- Purpose: a pointer on a pump's cover that leads the eye along the rim to an electronic tag on the nameplate.
- Sits on the cover's painted iron rim, 236 mm in diameter and 15 mm wide, of which 11.8 mm is flat.
- It points round the rim, not along the shaft.
- The shaft turns the other way round; a white arrow on top of the motor shows its rotation.
- Free length along the rim: 70 mm. At each side of the rim there is free air for 8 mm.
- Must be seen from a standing position about 2 m away.
- The rim may reach 110 °C and gets wiped down.
- No load; 3,000 a year.

This is a sign, so a self-adhesive film does it: white PET, 0.2 mm thick, which bends to the 236 mm rim by itself. It is printed in black and laser-cut flat, so the outline needs no die.

The outline is a plain strip, 52 x 11 mm, that lies wholly on the rim's flat, with 0.4 mm to spare at each side. On it are printed the letters NFC, 7 mm high, and an arrow toward the electronic tag, 25 mm long. In bold type the letters take about 20 mm, so both fit in the length. At 2 m the eye resolves about 0.6 mm, so an arrow with a 9 mm head on a 4 mm shaft, whose barbs stand out 2.5 mm, still reads as one.

A film cut to an arrow with a 23 mm head would be bolder, at a price. Its barbs would stand about 6 mm past the flat on each side with nothing behind them, and a cleaning rag might catch there. The adhesive at 110 °C is still to be tested.

The letters say what the arrow points to. A bare arrow round a pump's rim is taken for the direction of rotation, and this one points against it: whoever swaps two phases to suit it runs the pump backward. The print must be tested at 110 °C along with the adhesive, and then wiped with a wet rag: without its letters the arrow would mislead again.

The part in build123d (millimetres); the print adds nothing to the solid, so a comment gives it:

```python
"""Arrow tag. On the cover's rim. It points to the NFC tag, and says nothing of the rotation."""

from build123d import *

COVER_D = 236
FILM = 0.2
ARROW_TAG = (52, 11)  # length and width; the rim is flat over 11.8


def outline(corners, plane=Plane.XZ):
    """A face through corners (u, v) or (u, v, radius). On the default plane they are (r, z), to be revolved about Z."""
    with BuildSketch() as sketch:
        with BuildLine():
            Polyline(*[corner[:2] for corner in corners], close=True)
        make_face()
        for u, v, radius in [corner for corner in corners if len(corner) == 3]:
            fillet(sketch.vertices().sort_by_distance((u, v, 0))[0], radius)
    face = sketch.face()
    return plane * (face if face.normal_at().Z > 0 else -face)


def both_sides(corners):
    """Corners, then their mirror images about the second axis."""
    return corners + [(-u, *rest) for u, *rest in reversed(corners)]


def ring(bore, outside, length):
    with BuildPart() as plain:
        with BuildSketch():
            Circle(outside / 2)
            Circle(bore / 2, mode=Mode.SUBTRACT)
        extrude(amount=length)
    return plain.part


def strip_corners(length, width):
    """As (across, along)."""
    return both_sides([(width / 2, -length / 2), (width / 2, length / 2)])


size = ARROW_TAG
diameter = COVER_D

# Printed in black on the outside: NFC, 7 high, then an arrow toward -Y, 25 long, its head 9 wide and its shaft 4
with BuildPart() as strip:
    with Locations((0, 0, -size[-1])):
        add(ring(diameter, diameter + 2 * FILM, 2 * size[-1]))
    extrude(outline(strip_corners(*size), Plane.ZY), diameter, dir=(1, 0, 0), mode=Mode.INTERSECT)

result = strip.part
```
